This panel closes the front of a drone's electronics bay, houses the pilot's camera and lets in cooling air.

Datum: middle of the floor plate's front edge, top face; x right, y forward, z up.

- Roof at z = 41 mm; floor plate 5 mm thick. Corner blocks have 45-degree faces at |x| = 78 + y.
- M3 threads in the floor at (±13, -12). A radio fills the bay behind y = -19.
- Camera 34 x 34 x 12 mm, axis at z = 20.5, front at y = 8.
- It hangs on a separate faceplate, 51 mm wide, seated at y = 8 from z = -5 to 40.8. The plate's lugs, outer faces at x = ±21.8, take 2.2 x 6.5 mm screws from the sides at y = 4.5: right z = 5.5 and 24, left 5.5 and 30. Its tongue, 2.3 mm thick, reaches back to y = 4.3 along the bottom.
- Air inlet at least 120 mm²; rain must not run in.
- 100 a year.

Wall, camera housing and air ducts can be one piece if it is printed. At 100 a year a mould wouldn't pay, so I use PA12.

The wall is 2 mm thick and 40.8 mm high, so it drops in under the roof. Its ends are mitred to the corner blocks with about 0.3 mm to spare. Two feet, 3.5 mm thick, take the floor screws and end short of the radio.

The nose is 44 mm wide inside, for the camera and the faceplate's lugs. The side screws sit in recesses with 2 mm of wall under their heads, so their tips reach almost through the lugs. The lower two face the scoops, which stand 14 mm from their heads. A 3 mm blade held straight takes up z = 4 to 7 mm there, and scoops that came down to the floor would block it. They end at z = 8 mm, so it passes 1 mm below them. The blade must be at least 50 mm long, to keep its handle beyond the panel's end, and the screws are driven before the panel goes in between the corner blocks. A 2.5 mm slot under the nose takes the tongue.

Two scoops at x = ±52 mm open downward. Each mouth is 20.6 mm wide and 4 mm deep, which makes 165 mm² for the pair. Air then turns inward over a sill 12 mm above the floor and 4 mm above the mouth, which holds back running water.

CAD program (build123d, mm):

```python
"""Front panel. Two scoops open downward and let air into the bay."""

import math
from build123d import *

BELLY_T = 5
PANEL_Y, PANEL_T, PANEL_H, PANEL_HALF, PANEL_FOOT_T = -6, 2, 40.8, 71.6, 3.5
FRONT_SCREWS = [(13, -12), (-13, -12)]
SCOOP_X = 52
SCOOP_W = 25
SCOOP_Z = 8  # the scoops end here, so that a driver passes under them to the lower side screws
NOSE_Y = 8
NOSE_HALF = 25.5
NOSE_ROOM = 22
FACE_SCREW_Y = 4.5
FACE_SEAT_X = 24
CHIN_Y = 4.3
CHIN_T = 2.5
FACE_SCREWS, NOSE_FOOT, FACE_TAB, SEAM = [(1, 5.5), (1, 24), (-1, 5.5), (-1, 30)], (33, 0.2), (9.5, 8.5), 0.4  # side and height of each screw; seams mark two tabs on the right
TOP = (Align.CENTER, Align.CENTER, Align.MAX)


def sin(a):
    return math.sin(math.radians(a))


def cos(a):
    return math.cos(math.radians(a))


def level(z):
    return Plane.XY.offset(z)


def across(y):
    """The x-z plane at y; it faces -y."""
    return Plane.XZ.offset(-y)


def rounded(points):
    """A face through corners (x, y) or (x, y, radius)."""
    spots, marks = [Vector(*p[:2]) for p in points], []
    for i, p in enumerate(points):
        here = spots[i]
        a, b = (spots[i - 1] - here).normalized(), (spots[(i + 1) % len(spots)] - here).normalized()
        r, half = p[2] if len(p) > 2 else 0, a.get_angle(b) / 2
        reach = r * cos(half) / sin(half)
        marks.append((here + a * reach, here + (a + b).normalized() * (r / sin(half) - r) if r else None, here + b * reach))
    edges = []
    for i, (start, middle, end) in enumerate(marks):
        if (start - marks[i - 1][2]).length > 1e-6:
            edges.append(Edge.make_line(marks[i - 1][2], start))
        if middle is not None:
            edges.append(Edge.make_three_point_arc(start, middle, end))
    face = Face(Wire(edges))
    return face if face.normal_at().Z > 0 else -face


def both_sides(points, axis="x"):
    """Half an outline, continued by its mirror image about that axis."""
    flip = (lambda p: (p[0], -p[1], *p[2:])) if axis == "x" else (lambda p: (-p[0], *p[1:]))
    return points + [flip(p) for p in reversed(points) if flip(p)[:2] != tuple(p[:2])]


def prism(plane, points, amount, mode=Mode.ADD, both=False):
    extrude(plane * rounded(points), amount, dir=plane.z_dir, both=both, mode=mode)


def holes(plane, spots, d, depth):
    """Round holes that go down from a plane."""
    with Locations(plane), Locations(*spots):
        Cylinder(d / 2, depth, align=TOP, mode=Mode.SUBTRACT)


def panel_wall():
    """The wall that fills one side of the bay; its ends are mitred to the hinge blocks."""
    prism(level(0), both_sides([(PANEL_HALF, PANEL_Y), (PANEL_HALF - PANEL_T, PANEL_Y - PANEL_T)], "y"), PANEL_H)


def swelling(rows, mode=Mode.ADD, x=0):
    """A swelling of a panel through rows (y, half width, bottom, top, corner radius)."""
    loft([across(y) * rounded([(x - half, z0, r), (x + half, z0, r), (x + half, z1, r), (x - half, z1, r)]) for y, half, z0, z1, r in rows], ruled=True, mode=mode)


def panel_feet(spots, width):
    with BuildSketch() as feet, Locations(*[(x, y + 0.5) for x, y in spots]):
        RectangleRounded(width, 9.6, 2)
    extrude(feet.sketch, PANEL_FOOT_T)
    holes(level(PANEL_FOOT_T), spots, 3.3, PANEL_FOOT_T)


def chin(gap):
    """The faceplate's tongue under the nose."""
    return both_sides([(NOSE_HALF - 2 + 2 * gap, NOSE_Y + gap), (NOSE_HALF - 2 - NOSE_Y + CHIN_Y, CHIN_Y - gap)], "y")


def face_screw(side, z, x=FACE_SEAT_X):
    return Pos(side * x, FACE_SCREW_Y, z) * Rot(0, 90 * side, 0)


with BuildPart() as part:
    panel_wall()
    prism(level(0), both_sides([(36, PANEL_Y), NOSE_FOOT, (NOSE_HALF, NOSE_Y)], "y"), PANEL_H)
    prism(level(-BELLY_T), both_sides([NOSE_FOOT, (NOSE_HALF, NOSE_Y)], "y"), BELLY_T)
    for x in (SCOOP_X, -SCOOP_X):
        swelling([(PANEL_Y, 18.5, 0, 36, 1), (-2, 16.5, 0, 33, 3)], x=x)
        swelling([(-2, SCOOP_W / 2, SCOOP_Z, 27, 2), (5, SCOOP_W / 2 - 0.5, SCOOP_Z, 16, 2)], x=x)
        prism(Plane.YZ.offset(x), [(-9, SCOOP_Z + 4), (-0.5, SCOOP_Z + 4), (-0.5, SCOOP_Z - 1), (3.5, SCOOP_Z - 1), (3.5, 15), (-2, 23.5), (-9, 23.5)], SCOOP_W / 2 - 2.2, Mode.SUBTRACT, both=True)
    prism(Plane.YZ, [(-9, 3), (1.7, 3), (1.7, -2.5), (9, -2.5), (9, 38.5), (-9, 38.5)], NOSE_ROOM, Mode.SUBTRACT, both=True)
    prism(level(-BELLY_T), chin(0.2), CHIN_T, Mode.SUBTRACT)
    holes(level(0), [(0, CHIN_Y)], 3, BELLY_T)
    panel_feet(FRONT_SCREWS, 10)
    for side, z in FACE_SCREWS:
        holes(face_screw(side, z, NOSE_FOOT[0]), [(0, 0)], 2.5, NOSE_FOOT[0] - NOSE_ROOM)
        holes(face_screw(side, z, NOSE_FOOT[0]), [(0, 0)], 4.8, NOSE_FOOT[0] - FACE_SEAT_X)
    along = Vector(NOSE_FOOT) - Vector(NOSE_HALF, NOSE_Y)
    with BuildSketch(Plane((NOSE_HALF, NOSE_Y, 0), along, along.cross(Vector(0, 0, 1)))), Locations(*[(0, z) for side, z in FACE_SCREWS if side > 0]):
        Rectangle(2 * (FACE_TAB[0] + SEAM), FACE_TAB[1] + 2 * SEAM)
        Rectangle(2 * FACE_TAB[0], FACE_TAB[1], mode=Mode.SUBTRACT)
    extrude(amount=SEAM, both=True, mode=Mode.SUBTRACT)

result = part.part
```
